Two hand knobs clamp a floor robot's squeegee beam under a steel carrier plate. A spacer round each knob's stud keeps the two apart.

- Beam: top face of coated aluminium, with a thread for the M8 stud.
- Carrier: its underside lies 6 mm above the beam. The stud passes it in an open slot 9 mm wide.
- Thin shims are added to the stack as the blades wear, so the faces must be flat and parallel.
- Clamping force: about 1,250 N by hand.
- Always wet with dirty water and detergent; taken apart often.
- 600 a year.

The length is given: 6 mm. What remains to choose is the width and the material. The ring has to bridge a 9 mm slot, and at 20 mm diameter it bears on nearly 5 mm of carrier on each side. On the aluminium it presses with about 1,250/213 = 6 MPa, which will not mark the beam.

The bore is 8.5 mm, so the ring slips over the M8 stud without rattling far off centre.

I turn it from stainless 303 bar. It machines freely, it needs no coating that repeated clamping could wear through, and both faces come out parallel. Chamfers of 0.5 mm at each end take off the burrs that would scratch the beam's paint.

The model, in build123d:

```python
"""Carrier spacer."""

import math
from build123d import *

CONTACT_D = 24
CONTACT_L = 16
BLOCK_T = 8
NECK_D = 14
NECK_L = BLOCK_T + 0.2
STEEL_T = 5
CHEEK_X = 348
PAD_T = 8
WHEEL_SHAFT = 25
HUB_SEAT = 32
HUB_L = 38
HUB_PILOT = 50
DRIVE_X, DRIVE_ARM_T = CHEEK_X + STEEL_T + 4.5, 8
DRIVE_PIN_L = 90
DRIVE_PIN_X = 309
DRIVE_BOSS_X, DRIVE_BOSS_L = DRIVE_PIN_X + 1.5, DRIVE_PIN_L - PAD_T - 3
BRUSH_SHAFT = 19
BRUSH_TOP, BRUSH_HUB_Z, BRUSH_HUB_L = 58, 50, 34
CONE_D = 39.5
CONE_L = 18
BEAM_Z = (18, 50)
ROLLER_D = 54
ROLLER_T = 8
ROLLER_BORE = 14
ROLLER_LIFT = 6
BOSS_D = 30
CARRIER_Z = 61
TRAIL_D = 50
TRAIL_W = 19.6
SWING_PIN_L = 50
ARM_WEB_Z = 80
TURNED = {  # steps (diameter, z of its end), bore, chamfer
    "End roller": ([(ROLLER_D, ROLLER_T)], ROLLER_BORE, 1),
    "Roller sleeve": ([(18, ROLLER_LIFT - 0.1), (ROLLER_BORE - 0.2, ROLLER_LIFT + ROLLER_T + 0.3)], 8.5, 0.5),
    "Support wheel": ([(TRAIL_D, TRAIL_W)], 10.2, 1),
    "Carrier spacer": ([(20, CARRIER_Z - STEEL_T - BEAM_Z[1])], 8.5, 0.5),
    "Swing boss": ([(BOSS_D, ARM_WEB_Z - CARRIER_Z - 1.1), (BOSS_D + 6, SWING_PIN_L - 2.3)], 18, 0.5),
    "Arm boss": ([(BOSS_D, DRIVE_X + DRIVE_ARM_T - DRIVE_BOSS_X), (BOSS_D + 6, DRIVE_BOSS_L)], 18, 0.5),
    "Wheel hub": ([(45, HUB_SEAT - 10), (98, HUB_SEAT), (HUB_PILOT - 0.1, HUB_L)], WHEEL_SHAFT, 0.5),
    "Brush hub": ([(CONE_D, BRUSH_TOP - BRUSH_HUB_Z), (98, BRUSH_TOP - BRUSH_HUB_Z + 12), (44, BRUSH_HUB_L)], BRUSH_SHAFT, 0.5),
    "Brush cone": ([(CONE_D, CONE_L)], 9, 0.5),
    "Charging contact": ([(NECK_D, NECK_L), (CONTACT_D, NECK_L + CONTACT_L)], 0, 0.5),
}


def outline(corners):
    """A face through corners (x, y) or (x, y, radius)."""
    turns = []
    for before, corner, after in zip([corners[-1], *corners], corners, [*corners[1:], corners[0]]):
        p, radius = Vector(*corner[:2]), corner[2] if len(corner) > 2 else 0
        a, b = (Vector(*before[:2]) - p).normalized(), (Vector(*after[:2]) - p).normalized()
        half = math.radians(a.get_angle(b)) / 2
        turns.append([p + a * (radius / math.tan(half)), p + (a + b).normalized() * (radius / math.sin(half) - radius), p + b * (radius / math.tan(half))] if radius else [p])
    edges = []
    for turn, following in zip(turns, [*turns[1:], turns[0]]):
        edges += [Edge.make_three_point_arc(*turn)] if len(turn) > 1 else []
        edges.append(Edge.make_line(turn[-1], following[0]))
    face = Face(Wire(edges))
    return face if face.normal_at().Z > 0 else -face


def turn(profile, mode=Mode.ADD):
    """Revolves corners (radius, z) about z."""
    revolve(Plane.XZ * outline(profile), Axis.Z, mode=mode)


def sleeve(steps, hole, lead_in=0.5):
    """A turned body of steps (diameter, z of its end) from z = 0, with a bore, and chamfers at both ends."""
    corners, z = [], 0
    for d, end in steps:
        corners, z = [*corners, (d / 2, z), (d / 2, end)], end
    first, last, r, c = corners[0][0], corners[-1][0], hole / 2, lead_in
    inside = [(r + c, z), (r, z - c), (r, c), (r + c, 0)] if hole else [(0, z), (0, 0)]
    turn([(first - c, 0), (first, c), *corners[1:-1], (last, z - c), (last - c, z), *inside])


name = "Carrier spacer"

with BuildPart() as piece:
    sleeve(*TURNED[name])

result = piece.part
```
